- Covers a model aircraft's lower right wing panel from the rear spar round the nose and back, and stiffens it in twist.
- The panel runs from 106 to 900 mm from the centre line and sweeps back 9°. Both ends are parallel to the flight direction.
- Outer section, square to the nose: nose radius 10.5 mm, greatest depth 35.7 mm at 73 mm back, ending 225 mm back on both faces.
- Ribs every 75 mm; spars along the nose direction.
- Datum: the nose at the inner end. Two upright lugs, 18 x 2 mm and in line with flight, come through the top 496 mm out, at 134 and 264 mm aft.
- A servo with a 40 x 20 mm body and a 54 x 18 mm flange goes in from below, 386 mm out and 178 mm aft, turned with the sweep.
- Load: 0.6 kPa of lift. Petrol splashes.
- 150 a year.

The surface curves in one direction only, so one flat sheet can wrap the whole nose without a seam. I use 0.5 mm plywood. Between ribs 75 mm apart, 0.6 kPa bends it to about 7 MPa, which is low. The nose is the tightest bend, with an inside radius of 10 mm or twenty thicknesses, and the sheet takes that when bent hot over a form.

The blank is about 464 mm wide before bending, with each end cut to a shallow V that follows the 9° sweep. All openings are laser-cut in the flat. Two slots of 18.4 × 2.4 mm pass the lugs with 0.2 mm play all round, and a 56 × 22 mm window below lets the servo's flange through. Paint seals the wood against fuel.

CAD program (FreeCAD, mm):

```python
"""Lower right skin.

The origin is where the nose line meets the aircraft's centre line, 106 mm inboard
and 17 mm ahead of the nose at the panel's inner end; x runs forward, y to the left and z up.
"""

import FreeCAD as App
import Part
from FreeCAD import Vector
from math import cos, radians, sin, tan

SKIN = 0.5
THIN = 2
PLY = 3
PLAY = 0.2
GLUE = 0.1
BIG = 3000
HALF_SPAN = 900
SWEEP = 9
AIRFOIL = [(10.5, 76, 1), (250, 14, 8), (1250, 6.5, 82)]  # radius, angle and flat from the nose back
HINGE_U = -226
HINGE_GAP = 1
RIB_Y = range(75, HALF_SPAN, 75)
STRUT_Y, LUG_X, LUG_Z = RIB_Y[7] + 5 + GLUE, (-55, -185), 27
STRUT_T = 4
LUG_W = 18
HALF = 103
SERVO = (40, 20, 37)
SERVO_U, SERVO_V, SERVO_Z = -115, 516, -15
SLANT, RAKE = 1 / cos(radians(SWEEP)), tan(radians(SWEEP))

ROOT_Y = HALF + PLY


def airfoil(inset=0):
    """The symmetrical section square to the nose, run out along the right wing."""
    x, z, turn = -inset, 0, 0
    nose = Vector(x, 0, z)
    upper = []
    for radius, angle, flat in AIRFOIL:
        r = radius - inset
        cx, cz = x - r * cos(turn), z - r * sin(turn)
        middle = turn + radians(angle) / 2
        turn += radians(angle)
        x, z = cx + r * cos(turn), cz + r * sin(turn)
        upper += [Vector(cx + r * cos(middle), 0, cz + r * sin(middle)), Vector(x, 0, z)]
        x, z = x - flat * sin(turn), z + flat * cos(turn)
        upper.append(Vector(x, 0, z))

    # a single arc runs round the nose, from the lower side to the upper
    upper = upper[1:]
    lower = [Vector(p.x, 0, -p.z) for p in reversed(upper)]
    points = lower + [nose] + upper

    # flats and arcs take turns from the lower rear corner to the upper one
    edges = []
    for i in range(0, len(points), 3):
        edges.append(Part.LineSegment(points[i], points[i + 1]).toShape())
        if i + 3 < len(points):
            edges.append(Part.Arc(points[i + 1], points[i + 2], points[i + 3]).toShape())
    edges.append(Part.LineSegment(points[-1], points[0]).toShape())

    wing = Part.Face(Part.Wire(edges)).extrude(Vector(0, -BIG, 0))
    wing.rotate(Vector(0, 0, 0), Vector(0, 0, 1), -SWEEP)
    return wing


def planform():
    """The skin's outline from above, from the root to the tip and from the nose to the hinge."""
    root, tip = -(ROOT_Y + 0.1 / SLANT), -HALF_SPAN
    front, rear = SLANT, (HINGE_U + HINGE_GAP) * SLANT
    outline = Part.makePolygon([
        Vector(rear + root * RAKE, root, -BIG),
        Vector(front + root * RAKE, root, -BIG),
        Vector(front + tip * RAKE, tip, -BIG),
        Vector(rear + tip * RAKE, tip, -BIG),
        Vector(rear + root * RAKE, root, -BIG),
    ])
    return Part.Face(outline).extrude(Vector(0, 0, 2 * BIG))


def wing_skin():
    length, width = LUG_W + 2 * PLAY, THIN + 2 * PLAY
    lugs = [
        Part.makeBox(
            length, width, LUG_Z,
            Vector(x - STRUT_Y * RAKE - length / 2, (STRUT_T + THIN) / 2 - STRUT_Y - width / 2, 0),
        )
        for x in LUG_X
    ]
    length, width, height = SERVO[0] + 16, SERVO[1] + 2, 10
    servo = Part.makeBox(
        length, width, height,
        Vector(SERVO_U - length / 2, -SERVO_V - width / 2, SERVO_Z - height / 2),
    )
    servo.rotate(Vector(0, 0, 0), Vector(0, 0, 1), -SWEEP)
    skin = airfoil().cut(airfoil(SKIN)).common(planform())
    for tool in lugs + [servo]:
        skin = skin.cut(tool)
    return skin


result = wing_skin()
Part.show(result)
```
